The side frame of a rubber track consists of two upright 12 mm plates, 200 mm apart between their faces, and needs a roof that ties them together. Above ground, the inner plate's top edge is at 445 mm and the outer one's at 405 mm; the outer edge runs level for about 910 mm and the inner one for about 790 mm, beyond which the inner plate rises. A cross bulkhead between them ends at 437 mm. The track's guide lugs pass overhead, no lower than 485 mm, and drop stones and mud on the roof. Along the roof's front 175 mm, the idler's guard stands outside the outer plate and leans in over its edge, up to about 460 mm. When the robot turns, the front idler pushes sideways on the frame with about 8 kN. There are two frames per robot, so 80 roofs a year.

A flat roof would hold mud under the track, and the plates' heights differ by 40 mm anyway. I use that difference: the roof runs level from the inner plate, then bends down 45° to rest on the outer plate's edge, so dirt slides off the outer 46 mm, except behind the idler's guard. The other 162 mm is level and still holds mud under the guide lugs; it has to be hosed off after work on soft ground.

The sheet is 8 mm S355. Lying on the bulkhead at 437 mm, it comes flush with the inner plate at 445 and leaves 40 mm under the guide lugs. As a tie it carries the idler's side force in shear, 8,000 / (200 × 8) = 5 MPa, so strength leaves plenty in hand for falling stones.

One bend with a 20 mm inner radius makes the shape. The piece is laser-cut, bent and welded to both plates, then painted. At 794 mm long it stays on the level part of the outer edge.

CAD program (build123d, mm):

```python
"""Frame top."""

import math
from functools import cache
from build123d import *

PLATE = 12
SKIN = 8
FRAME_GAP = 200
FRAME_TOP = 445


def across(x=0):
    return Plane.YZ.offset(x)


def along(a, b, run, left=0):
    """The point so far from a toward b, and so far to the left of that line."""
    length = math.dist(a[:2], b[:2])
    u, v = (b[0] - a[0]) / length, (b[1] - a[1]) / length
    return a[0] + u * run - v * left, a[1] + v * run + u * left


def heading(a, b):
    return math.degrees(math.atan2(b[1] - a[1], b[0] - a[0]))


def rim(points):
    """A closed outline through (u, v); a third number rounds that corner."""
    corners = []
    for before, here, after in zip(points[-1:] + points[:-1], points, points[1:] + points[:1]):
        p = Vector(*here[:2])
        if len(here) == 2:
            corners.append((p,))
            continue
        a, b = (Vector(*before[:2]) - p).normalized(), (Vector(*after[:2]) - p).normalized()
        half, r = math.acos(a.dot(b)) / 2, here[2]
        corners.append((p + a * (r / math.tan(half)), p + (a + b).normalized() * (r / math.sin(half) - r), p + b * (r / math.tan(half))))
    edges = []
    for corner, following in zip(corners, corners[1:] + corners[:1]):
        if len(corner) == 3:
            edges.append(Edge.make_three_point_arc(*corner))
        if (following[0] - corner[-1]).length > 1e-6:
            edges.append(Edge.make_line(corner[-1], following[0]))
    return Wire(edges)


def strip(path, t, r):
    """The section of a sheet bent along a middle line, with inner radius r."""
    left, right = [along(path[0], path[1], 0, t / 2)], [along(path[0], path[1], 0, -t / 2)]
    for a, b, c in zip(path, path[1:], path[2:]):
        turn = (heading(b, c) - heading(a, b) + 180) % 360 - 180
        lead = t / 2 * math.tan(math.radians(turn / 2))
        left.append((*along(b, c, lead, t / 2), r if turn > 0 else r + t))
        right.append((*along(b, c, -lead, -t / 2), r + t if turn > 0 else r))
    return rim(right + [along(path[-1], path[-2], 0, t / 2), along(path[-1], path[-2], 0, -t / 2)] + left[::-1])


def sketch(plane, outline, *openings):
    return plane * Face(rim(outline) if isinstance(outline, list) else outline, list(openings))


def pad(plane, height, outline, *openings, mode=Mode.ADD):
    extrude(sketch(plane, outline, *openings), height, dir=plane.z_dir, mode=mode)


FRAME_EAVE = 405
FRAME_TOP_L = 794


@cache
def make_frame_top():
    z, y = FRAME_TOP - SKIN / 2, FRAME_GAP / 2
    with BuildPart() as p:
        pad(across(-FRAME_TOP_L / 2), FRAME_TOP_L, strip([(y, z), (FRAME_TOP - FRAME_EAVE - y - PLATE, z), (-y - 5, FRAME_EAVE + SKIN / 2 * math.sqrt(0.5))], SKIN, 20))
    return p.part


result = make_frame_top()
```
